Ultrapure water leaves a dispenser through a spigot that points down. A removable shield should keep fingers and splashes off it while the user watches the stream.

- Spigot: 13.3 mm across at its root, tapering to 12.7 mm at 15 mm below, and 16 mm long. Heights count down from the root.
- An O-ring, 11 x 1.5 mm, sits in the spigot at 2.3 mm, in a groove with an 11 mm floor. It alone should hold the shield.
- The shield ends no lower than 60 mm, as vessels stand beneath.
- A bottle neck 45 mm across, held up to the outlet, should fit inside.
- Pulled off and pushed on by hand with 10 to 15 N; wiped with 70% ethanol.
- Yearly need: 500.

The user has to see the stream, so the shield is clear polycarbonate, injection moulded as one round piece with walls of about 1.2 to 1.8 mm.

It flares from the neck to 54 mm across, and its rim is 51 mm below the spigot's root. The opening measures 51.2 mm inside, so a 45 mm bottle neck goes in.

The neck's bore is 13.5 mm at the top. At the O-ring it leaves 1.21 mm for a 1.5 mm cord, a squeeze of 19%, which holds the shield by friction without a catch. A ring alone would let it tilt. The neck therefore goes on inside as a sleeve, to 12 mm below the root, with a taper like the spigot's and about 0.1 mm of play a side. The same taper frees the moulding from its core.

Pull-off force, and how the clear plastic bears ethanol, are still to be tested.

The part in OpenSCAD (millimetres):

```openscad
// Bell.
// Its neck is pushed over the O-ring, and goes on inside as a sleeve with the spigot's taper, which keeps it straight.
// Heights here count up from the bench; the spigot's root is at NECK_Z.

$fn = 96;

BELL_D = 54;
NECK_Z = 404;
BELL_Z = 353;
BELL_GRIP = 12;
BELL_BORE = 13.5;

// Points of the arc that rounds corner b of the path a, b, c
function fillet(a, b, c, radius, steps = 24) =
    let (
        u = (a - b) / norm(a - b),
        v = (c - b) / norm(c - b),
        half = acos(u * v) / 2,
        centre = b + (u + v) / norm(u + v) * radius / sin(half),
        start = b + u * radius / tan(half) - centre,
        from = atan2(start[1], start[0]),
        sweep = sign(v[0] * u[1] - v[1] * u[0]) * (180 - 2 * half)
    )
    [for (i = [0 : steps])
        centre + radius * [cos(from + sweep * i / steps), sin(from + sweep * i / steps)]];

module bell() {
    neck = BELL_BORE / 2;
    r = BELL_D / 2;
    throat = [neck + 2, NECK_Z - 6.3];
    end = NECK_Z - BELL_GRIP;

    rotate_extrude()
        polygon(concat(
            // outside, from the neck down to the rim
            [[neck + 1.6, NECK_Z - 3]],
            fillet([neck + 1.6, NECK_Z - 3], [r - 1, BELL_Z + 27], [r, BELL_Z], 20),
            [[r, BELL_Z], [r - 1.4, BELL_Z]],
            // inside, from the rim up to the throat
            fillet([r - 1.4, BELL_Z], [r - 2.4, BELL_Z + 26.4], throat, 18.6),
            [throat],
            // sleeve and neck
            [
                [neck + 1.1, throat[1]],
                [neck + 0.95, end],
                [neck - 0.25, end],
                [neck, NECK_Z - 0.6],
                [neck + 0.4, NECK_Z],
                [neck + 1.5, NECK_Z]
            ]
        ));
}

bell();
```
